The last link of a robot's wrist tilts in a fork and is also the shell of the motor that turns the tool. The tilt axis y and the tool axis x cross at zero. Steel journals with 100 mm spigots seat at y = ±98 mm, each held by ten M12 screws of class 12.9 on a 78 mm circle. The steel stator, 120.08 mm across, lies from x = −44 to 30. A cap closes the rear at −66 with six M6 screws on 181 mm. The rotor's front bearing, 42 mm outside, lies from 68 to 80, with a 35 × 7 mm seal ahead. A reducer seats at x = 134 with a 160 mm spigot and sixteen M8 screws on 179 mm. Its oil goes in and out through M10 plugs at x = 101, on top (+z) and below, and the gauge that sets the axes' zero drops a 6 mm pin into the top at x = 122. The motor's leads enter by the left journal and leave at the rear. Tilting takes 3,100 Nm at peaks, and the motor warms the body to 80 °C. We need 600 a year.

One casting holds stator, rotor bearing, reducer and journals, so their axes come from the same machining.

The stator decides the material. It is shrunk in with 0.08 mm. In aluminium, 60 K of warming would take away about 0.07 of that; ductile iron expands nearly as the steel does. Iron also holds the journals' threads: 3,100 Nm on ten screws is 3,100 / (10 × 0.039) = 7.9 kN of shear each, which the clamped joint carries: tightened to 70 kN, each screw holds 0.15 × 70 = 10.5 kN by friction.

Sand casting with a core gives the hollow shape at this volume. The wall round the stator is 10 mm, and flanges of 196 mm diameter at both ends carry cap and reducer. The journal bosses end at ±102 mm, and a recess 4 mm deep in each centres its journal.

The stator's bore ends in a shoulder at x = 30. A 46 mm pocket behind the left journal meets a 13 mm hole that takes the leads to the rear. Here the wall round the stator is thinner: 3 mm under the pocket and 3.5 mm under the hole. The left threads are 20 mm deep and the right ones 23, because that hole passes under the left ones.

The model, in FreeCAD:

```python
"""Tilting body."""

import math
import FreeCAD as App
import Part
from FreeCAD import Vector

STOCK = 4  # machining stock on castings
WAYS = {"+x": Vector(1, 0, 0), "-x": Vector(-1, 0, 0), "+y": Vector(0, 1, 0), "-y": Vector(0, -1, 0), "+z": Vector(0, 0, 1), "-z": Vector(0, 0, -1)}
PITCH = {3: 0.5, 4: 0.7, 5: 0.8, 6: 1, 8: 1.25, 10: 1.5, 12: 1.75, 16: 2, 20: 2.5, 24: 3}
GAUGE_D, GAUGE_DEPTH = 6, 8  # each axis is at zero when the two pins of its gauge drop into the holes of both its links


def journal(d):
    """The diameter of a shaft that a bearing ring is pressed on (k5 to m5)."""
    return round(d + (0.01 if d < 50 else 0.02 if d < 100 else 0.03), 2)


def seat(d):
    """The diameter of a bore that a bearing ring is pressed into (M7)."""
    return round(2 * d - journal(d), 2)


def polar(r, angle, about=(0, 0)):
    return about[0] + r * math.cos(math.radians(angle)), about[1] + r * math.sin(math.radians(angle))


def ring(count, d, about=(0, 0), start=0.5):
    """Evenly spaced spots on a circle; start is the first one's place, in pitches."""
    return [polar(d / 2, 360 * (k + start) / count, about) for k in range(count)]


def facing(way, level=0, spot=(0, 0)):
    """The point at a level along an axis. Its spot (u, v) is (y, z) across x, (x, z) across y, and (x, y) across z."""
    u, v = spot
    return {"x": Vector(level, u, v), "y": Vector(u, level, v), "z": Vector(u, v, level)}[way[1]]


HAND_REDUCER_SEAT = (18, 38)  # the case's flange, behind the output face
HAND_REDUCER_BODY = 160
HAND_REDUCER_CASE_SCREWS = (16, 179, 8)  # count, circle, size
JOURNAL_SCREWS = ring(10, 78)
JOURNAL_D, JOURNAL_SEAT_Y = 100, 98
JOURNAL_THREADS = (23, 20)  # their depth on the right and on the left, where the lead way passes under them
DISC_X = 172
STATOR_X = (-44, 30)
STATOR_D = 120
CAP_X = -66
CAP_SCREWS = ring(6, 181)
LEAD_WAY = (70, 0)
ROTOR_BEARING_X = 68
ROTOR_SEAL = (20, 35, 7)
ROTOR_SEAL_X = 81
HAND_PLUG = (101, 0)
HAND_PLUG_Z = 89


def outline(corners):
    """A face bounded by straight lines through (point, r) corners; r rounds a corner."""
    runs = []
    for k, (here, r) in enumerate(corners):
        if not r:
            runs.append([here])
            continue
        back = (corners[k - 1][0] - here).normalize()
        on = (corners[(k + 1) % len(corners)][0] - here).normalize()
        half = back.getAngle(on) / 2
        middle = (back + on).normalize()
        runs.append([here + back * (r / math.tan(half)), here + middle * (r / math.sin(half) - r), here + on * (r / math.tan(half))])
    edges = []
    for run, following in zip(runs, runs[1:] + runs[:1]):
        if len(run) == 3:
            edges.append(Part.Arc(*run).toShape())
        if (following[0] - run[-1]).Length > 1e-6:
            edges.append(Part.LineSegment(run[-1], following[0]).toShape())
    return Part.Face(Part.Wire(edges))


def spun(profile, way, level=0, spot=(0, 0)):
    """Revolves (radius, height) corners about a way; (radius, height, r) rounds a corner."""
    base, up = facing(way, level, spot), WAYS[way]
    out = WAYS["+y" if "x" in way else "+x"]
    corners = [(base + out * c[0] + up * c[1], c[2] if len(c) > 2 else 0) for c in profile]
    return outline(corners).revolve(base, up, 360)


def mouth(r, lead=0):
    """The open end of a hole, from 1 above its level; lead is the lead-in chamfer of a fit."""
    return [(0, 1), (r + lead + 1, 1), (r, -lead)] if lead else [(0, 1), (r, 1)]


def bore(way, level, depth, d, spot=(0, 0), lead=0):
    """A flat-bottomed hole."""
    return spun([*mouth(d / 2, lead), (d / 2, -depth), (0, -depth)], way, level, spot)


def drill(way, level, depth, d, spot):
    return spun([*mouth(d / 2), (d / 2, -depth), (0, -depth - d / 2 / math.tan(math.radians(70)))], way, level, spot)


def ream(way, level, depth, size, spot, lead):
    d, deep = round(size - 0.15, 2), depth + 1
    return spun([*mouth(size / 2, lead), (size / 2, -deep), (0, -deep - d / 2 / math.tan(math.radians(70)))], way, level, spot)


def tap(way, level, depth, size, spots):
    """Tapped holes, each with its drilled hole below the thread."""
    d, deep = round(size - PITCH[size], 2), depth + 2 * PITCH[size]
    profile = [*mouth(size / 2), (size / 2, -depth), (d / 2, -depth), (d / 2, -deep), (0, -deep - d / 2 / math.tan(math.radians(70)))]
    return [spun(profile, way, level, spot) for spot in spots]


HAND_SEAT_X = DISC_X - HAND_REDUCER_SEAT[1]


def tilt_skin():
    skin = spun([(0, CAP_X), (98, CAP_X), (98, CAP_X + 16, 4), (70, CAP_X + 22, 8), (70, 60, 12), (88, 84, 12), (98, 108, 12), (98, HAND_SEAT_X), (0, HAND_SEAT_X)], "+x")
    slope = math.tan(math.radians(1.1))
    top = JOURNAL_SEAT_Y + 4
    bosses = [Part.makeCone(57 + (top + STOCK - 30) * slope, 57 + STOCK * slope, top - 30, facing(way, 30 * s), WAYS[way])
              for way, s in (("+y", 1), ("-y", -1))]
    return skin.multiFuse(bosses)


def tilt_room():
    """The room for the motor and the reducer, with the seats along its axis."""
    stator, bearing, seal, case = STATOR_D / 2, seat(42) / 2, ROTOR_SEAL[1] / 2, HAND_REDUCER_BODY / 2
    return spun([
        (0, CAP_X - 1), (stator + 2, CAP_X - 1),
        # stator seat
        (stator, CAP_X + 1), (stator, STATOR_X[1]), (stator - STOCK, STATOR_X[1]), (stator - STOCK, ROTOR_BEARING_X - 2, 8),
        # rotor bearing seat
        (bearing + 1, ROTOR_BEARING_X - 2), (bearing, ROTOR_BEARING_X - 1), (bearing, ROTOR_BEARING_X + 12),
        # seal seat
        (seal + 0.5, ROTOR_SEAL_X - 1), (seal, ROTOR_SEAL_X - 0.5), (seal, ROTOR_SEAL_X + ROTOR_SEAL[2]),
        # shaft way
        (15, ROTOR_SEAL_X + ROTOR_SEAL[2]), (15, 92), (76, 92, 4),
        # reducer seat
        (76, HAND_SEAT_X - 22), (case, HAND_SEAT_X - 22), (case, HAND_SEAT_X - 1), (case + 2, HAND_SEAT_X + 1),
        (0, HAND_SEAT_X + 1)], "+x")


# faces and bores first, then the holes
bores = [tilt_room()]
holes = [drill("-x", CAP_X, 56, 13, LEAD_WAY)]
holes += tap("-x", CAP_X, 12, 6, CAP_SCREWS)

count, circle, size = HAND_REDUCER_CASE_SCREWS
holes += tap("+x", HAND_SEAT_X, 2.5 * size, size, ring(count, circle))

# oil plugs
for way, s in (("-z", -1), ("+z", 1)):
    bores.append(bore(way, s * (HAND_PLUG_Z + 10), 10, 17, HAND_PLUG))
    holes += tap(way, s * HAND_PLUG_Z, 19, 10, [HAND_PLUG])

# axis 5 and 6 gauge hole
holes.append(ream("+z", 98, GAUGE_DEPTH, GAUGE_D, (122, 0), 0.5))

# journal recesses and screws
for (way, s), thread in zip((("-y", -1), ("+y", 1)), JOURNAL_THREADS):
    bores.append(bore(way, s * (JOURNAL_SEAT_Y + 4), 4, JOURNAL_D, lead=0.5))
    holes += tap(way, s * JOURNAL_SEAT_Y, thread, 12, JOURNAL_SCREWS)

# cable entry
bores.append(bore("+y", JOURNAL_SEAT_Y, 35, 46))

part = tilt_skin()
for tool in bores + holes:
    part = part.cut(tool)

result = part
Part.show(result)
```
